As an exoskeleton's foot pushes off, it rolls forward from a 15 mm thick tread under the ball of the foot onto the tip of its metal footplate, which needs a grip there. Measured forward from the ankle, the ball's tread ends at 168 mm. The footplate's flat underside narrows from corners 86 mm apart at 155 mm, rounded to 120 mm, to corners 52 mm apart at its end, 218 mm, rounded to 24 mm. Up to 1.4 kN may stand on the tip, with the foot rolled forward by up to 38°, on indoor floors and dry paving. Two are needed a year, the same for left and right.

The tip must stay off the floor while the foot stands flat, and touch early as it rolls. A 10 mm tread sits 5 mm higher than the ball's tread. Its front edge is 50 mm further on, so it meets the floor after atan(5 / 50) = 6° of roll.

It runs out flush with the footplate's edge. A kerb can catch and peel it more easily there than further in, so it must be glued right up to its edge. It starts 174 mm ahead of the ankle, 6 mm clear of the ball's tread. That leaves a piece 44 mm long and about 72 mm wide at the rear. Its area of some 2,650 mm² never lies flat on the floor, though: past 6° the foot stands on the tread's front edge alone.

Late in the push-off, it needs both the flush edge and the thickness. With a tread 4 mm thick and 5 mm inside the footplate's metal edge, that edge would clear the floor at 38° by only 4 cos 38° - 5 sin 38° = 0.07 mm before the rubber gives at all, so the pilot would stand on bare metal and could slip. I chose rubber of 70 Shore A, with a modulus of some 5.5 MPa. Flush but only 4 mm thick, it would bear on a strip 4 / sin 38° = 6.5 mm deep even when squashed through to the metal, and carry some 6 MPa there, more than that modulus. At 10 mm, the strip squashed through is 10 / sin 38° = 16 mm deep, about 740 mm², and carries 1.9 MPa. That takes a mean squash of 1.9 / 5.5 = 35%, and the metal would touch only at some 44%. The front is still squashed most and wears first; replace the tread before metal shows.

The rear corners are rounded to 6 mm, since glued rubber lifts first at sharp corners. It is a flat, symmetrical shape, so I cut it from 10 mm sheet with a wet knife along the outline, in several passes; two pieces don't pay for a die.

The model, in CadQuery:

```python
"""Tip tread."""

import cadquery as cq

TREAD = 10  # rubber of 70 Shore A
TIP_FROM = 174
FOOT_HALVES = [(-38, 30, 22), (40, 38, 200), (155, 43, 120), (218, 26, 24)]  # x, half width, corner radius


def tip_tread():
    """The foot rolls onto it as it pushes off; flush with the footplate's edge, it keeps the metal off the floor."""
    (x0, half0, _), (x1, half1, r) = FOOT_HALVES[-2:]
    half = half0 + (half1 - half0) * (TIP_FROM - x0) / (x1 - x0)
    return (
        cq.Workplane("XY")
        .polyline([(TIP_FROM, -half), (x1, -half1), (x1, half1), (TIP_FROM, half)])
        .close()
        .extrude(TREAD)
        .edges("|Z").edges(">X").fillet(r)
        .edges("|Z").edges("<X").fillet(6)
    )


result = tip_tread()
```
